Small part, large number: 240 a year. Eight rollers steer a robot along the edges of its rail. Each hangs under an arm of the bogie, and something must hold it at the right height.

Measured down from the arm's underside:
- the arm is 16 mm wide and has an M8 thread pointing down;
- the roller's inner sleeve begins at 19 mm; it is 14 mm across, with an 8.1 mm bore, and doesn't turn;
- the roller's middle is at 30 mm, where the rail may push sideways with 140 N.

One M8 bolt from below holds roller and spacer together. The roller's tyre is 32 mm across and must turn freely. The tunnel is wet and salty.

A plain tube under compression does this. It is 19 mm long, with an 8.2 mm bore for the bolt and 26 mm outside, turned from 6061 bar in one go and anodised black against salt.

The side push tips the stack with 140 × 30 = 4.2 N m at the arm. Under a bolt clamp of only 5 kN, the face on the arm, 16 mm wide, begins to open at 5 × 16 / 6 = 13 N m, so the joint stays shut and the bolt sees no bending to speak of. The lower face meets only the roller's sleeve. The tyre's end lies 1 mm further down, so it runs free. Both ends have a 0.5 mm chamfer outside and 0.4 mm in the bore, so a burr can't hold the roller askew. The two ends are alike, and it can't be fitted wrongly.

The model, in FreeCAD:

```python
"""Guide spacer. z points up: the arm's underside is at z = 413, and the roller's sleeve begins at z = 394."""

import FreeCAD as App
import Part
from FreeCAD import Vector

GUIDE_H = 20
GUIDE_Z = 373
SPACER_D = 26
ARM_Z = 413


def half_section(*corners):
    """The face of a piece that is turned about z, from (diameter, z) corners."""
    points = [Vector(d / 2, 0, z) for d, z in corners]
    return Part.Face(Part.makePolygon(points + points[:1]))


def steps(z, *rows, lead=0.5):
    """Corners for (diameter, up to z) rows from z on, with a lead-in at each end: positive on a shaft, negative in a bore."""
    corners = []
    for d, to in rows:
        corners, z = corners + [(d, z), (d, to)], to
    (d0, z0), (d1, z1) = corners[0], corners[-1]
    return [(d0 - 2 * lead, z0), (d0, z0 + abs(lead)), *corners[1:-1], (d1, z1 - abs(lead)), (d1 - 2 * lead, z1)]


def turned(outside, bore):
    return half_section(*outside, *bore[::-1]).revolve(Vector(0, 0, 0), Vector(0, 0, 1), 360)


low = GUIDE_Z + GUIDE_H + 1
spacer = turned(steps(low, (SPACER_D, ARM_Z)), steps(low, (8.2, ARM_Z), lead=-0.4))

result = spacer
Part.show(result)
```
